- Sits under the screw heads that fasten a thin-walled gear cup to the hub of a folding mast.
- The cup's boss is 64 mm across, with a 32 mm bore. Eight M10 cap screws pass through it on a 50 mm circle; their heads are 16 mm across and 10 high.
- Just outside the boss the cup is a flexing diaphragm only 0.7 mm thick, flush with the boss's face. Nothing may touch it.
- A rotating part inside the cup leaves 21.5 mm above the boss for this part and the heads together.
- The joint passes up to 841 N m by friction.
- Grease, and wide swings of temperature.
- Two a year.

The heads reach 25 + 8 = 33 mm from the axis, but the boss ends at 32. Without a ring they would press on the diaphragm.

The ring is 67 mm across, so it supports each head fully. A 2.2 mm chamfer on the side toward the cup brings its contact back to 62.6 mm. Only the screws place the ring, and with 11 mm holes it can lie 0.5 mm off centre. A 1.5 mm chamfer would bring the contact back to 64 mm, exactly the boss, and a ring off centre would then press on up to 0.5 mm beyond it, which is diaphragm. With 2.2 mm the contact stays 0.2 mm inside the boss's edge even with the ring fully to one side.

Friction sets the material. At 841 N m on a 25 mm radius each screw must hold 4.2 kN sideways, which at a friction of 0.15 takes 28 kN of preload. Under a head, outside an 11 mm hole, that is 28,000/106 = 264 MPa. This is close to the yield of common aluminium before any margin, so the ring is 42CrMo4.

At 4 mm thick, with heads of 10, it leaves 7.5 mm to the rotating part. It is turned, its eight holes are drilled on the mill, and it is blackened.

CAD program (CadQuery, mm):

```python
"""Clamp ring. It keeps the screws' heads off the cup's diaphragm. The heads bear on z = 0; the chamfered top lies on the boss."""

import cadquery as cq

BOSS_D = 64
BOSS_BORE = 32
BOSS_PCD = 50
CLAMP_T = 4
CLEAR = {3: 3.4, 4: 4.5, 5: 5.5, 6: 6.6, 10: 11}

ring = (
    cq.Workplane("XY")
    .circle(BOSS_D / 2 + 1.5)
    .extrude(CLAMP_T)
    # The chamfer keeps the ring off the diaphragm, even when it lies 0.5 off centre
    .faces(">Z")
    .edges()
    .chamfer(2.2)
    .faces(">Z")
    .workplane(origin=(0, 0, CLAMP_T))
    .hole(BOSS_BORE)
    .faces(">Z")
    .workplane(origin=(0, 0, CLAMP_T))
    .polarArray(BOSS_PCD / 2, 22.5, 360, 8)
    .hole(CLEAR[10])
)

result = ring
```
